- Closes the space of a turning tube cutter toward the sliding clamp beside it.
- Datum: the tube's axis, and the clamp's end face at rest. Distances toward the cutter are positive.
- The cutter turns within 49 of the axis. Its nearest turning point is at 7.5 mm; the clamp only moves away.
- The bed is 152 mm below the axis. A hinged guard, which starts at 10 mm, closes above and in front, its inner faces at 96 and 111. A rear guard stands 102 behind the axis.
- Through it pass the 12.7 tube and two 20 mm shafts, 85 to each side and 136 below.
- An air cylinder, 75.5 square, axis 113 below, starts at 8 mm. Its rod passes through. Its hose goes down through a 14 hole in the bed, 50.75 behind the axis. A sensor lead from the clamp passes through over the cylinder, 65 below the axis.
- A hex key must reach a screw 19.5 above the axis, over the clamp, whose top is at 14. A cover pivoted on the shield at 62 closes that opening down to 16.
- 120 a year.

Only 7.5 mm separate clamp and turning head. A 3 mm sheet fits with 1.5 to the clamp and 3 to the head. Feet and top lip must both fold toward the head: the feet because the clamp's side has no room, the lip because the guard starts 5.5 beyond the sheet on that side.

S235 is laser-cut and folded with an inside radius of 3. The lip ends 94 above the axis, 2 mm under the guard, and closes the joint there.

The feet would run into the air cylinder and its hose, so an arch 116 wide leaves one foot 16 wide on each side of it. Each has one M5 screw into the bed. Openings from below clear the two shafts, so the shield slides on past them.

One upright slot, 16 wide, serves tube and key: it runs from 8 below the axis to 40 above. A 5.5 hole at 62 takes the cover's screw. The back edge stops 0.5 short of the rear guard.

In front, web and lip run on past the bed's side to 109, 2 short of the hinged guard's front. An edge flush with the bed, at 102, would stop 9 short. With the 5.5 between sheet and guard that would leave an opening 10.5 wide, only 53 from the turning head; EN ISO 13857 asks for 100. At 109 the opening is 5.9, for which 10 is enough.

CAD program (OpenSCAD, mm):

```openscad
// End shield. Closes the head's room toward the outlet clamp; its lip lies under the cutter guard.
// The tube's axis is y = 0, z = 0; the clamp's end face at rest is x = -205. +X points toward the cutter, +Y to the back, +Z up.

$fn = 96;
eps = 0.01;

function both(size, middle = 0) = [middle - size / 2, middle + size / 2];

LINE_Z = 902;
THICK_BEND_R = 3;  // in sheet of 3
CLEAR_5 = 5.5;  // ISO 273
TABLE_Z = 730;
TABLE = TABLE_Z - LINE_Z;  // the table's face, from the tube line
CUTTER_W = 204;
CUTTER_T = 20;
BED = TABLE + CUTTER_T;
WAY_D = 20;
WAY_Y = [-85, 85];
WAY_Z = -136;
REAR_GUARD_X = -203;
END_SHIELD_X = REAR_GUARD_X - 0.5;
END_SHIELD_Y = [-109, CUTTER_W / 2 - 0.5];  // in front, 2 short of the hinged guard's inner face
END_SHIELD_TOP = 94;
END_SHIELD_LIP = 28;
END_SHIELD_T = 3;
END_SHIELD_FOOT_Y = [58, 74];
END_SHIELD_ARCH = -35;
END_SHIELD_EYE = 16;
WAY_NOTCH = WAY_D + 2;
END_SHIELD_SCREWS = [for (y = both(132)) [END_SHIELD_X + 18, y]];
KEY_PORT_H = 32;
PORT_SCREW_Z = 62;

lip = END_SHIELD_X + END_SHIELD_LIP;

// Open from below, as span and height: for the pull cylinder, beside its feet, and for the two shafts.
inner = END_SHIELD_FOOT_Y[0];
outer = END_SHIELD_FOOT_Y[1];
front = END_SHIELD_Y[0] - eps;
back = END_SHIELD_Y[1] + eps;
over = WAY_Z + WAY_NOTCH / 2;
end_shield_gaps = [
    [[-inner, inner], END_SHIELD_ARCH],
    [[front, -outer], BED + END_SHIELD_T + THICK_BEND_R + 1],
    [both(WAY_NOTCH, WAY_Y[0]), over],
    [[outer, back], over]
];

// The shield's side view, inset from its outer faces, with the two bends rounded.
module outline(inset, r, end) {
    hull() {
        for (z = [BED + inset + r, END_SHIELD_TOP - inset - r])
            translate([END_SHIELD_X + inset + r, z])
                circle(r);
        translate([end - 1, BED + inset])
            square([1, END_SHIELD_TOP - BED - 2 * inset]);
    }
}

module folded_sheet() {
    translate([0, END_SHIELD_Y[1], 0])
        rotate([90, 0, 0])
            linear_extrude(END_SHIELD_Y[1] - END_SHIELD_Y[0])
                difference() {
                    outline(0, THICK_BEND_R + END_SHIELD_T, lip);
                    outline(END_SHIELD_T, THICK_BEND_R, lip + eps);
                }
}

module sheet_hole(d) {
    translate([0, 0, -eps])
        cylinder(d = d, h = END_SHIELD_T + 2 * eps);
}

module web_hole(z, d) {
    translate([END_SHIELD_X, 0, z])
        rotate([0, 90, 0])
            sheet_hole(d);
}

difference() {
    folded_sheet();

    for (gap = end_shield_gaps)
        translate([END_SHIELD_X - eps, gap[0][0], BED - eps])
            cube([END_SHIELD_LIP + 2 * eps, gap[0][1] - gap[0][0], gap[1] - BED + eps]);

    hull()
        for (z = [0, KEY_PORT_H])
            web_hole(z, END_SHIELD_EYE);

    web_hole(PORT_SCREW_Z, CLEAR_5);

    for (p = END_SHIELD_SCREWS)
        translate([p[0], p[1], BED])
            sheet_hole(CLEAR_5);
}
```
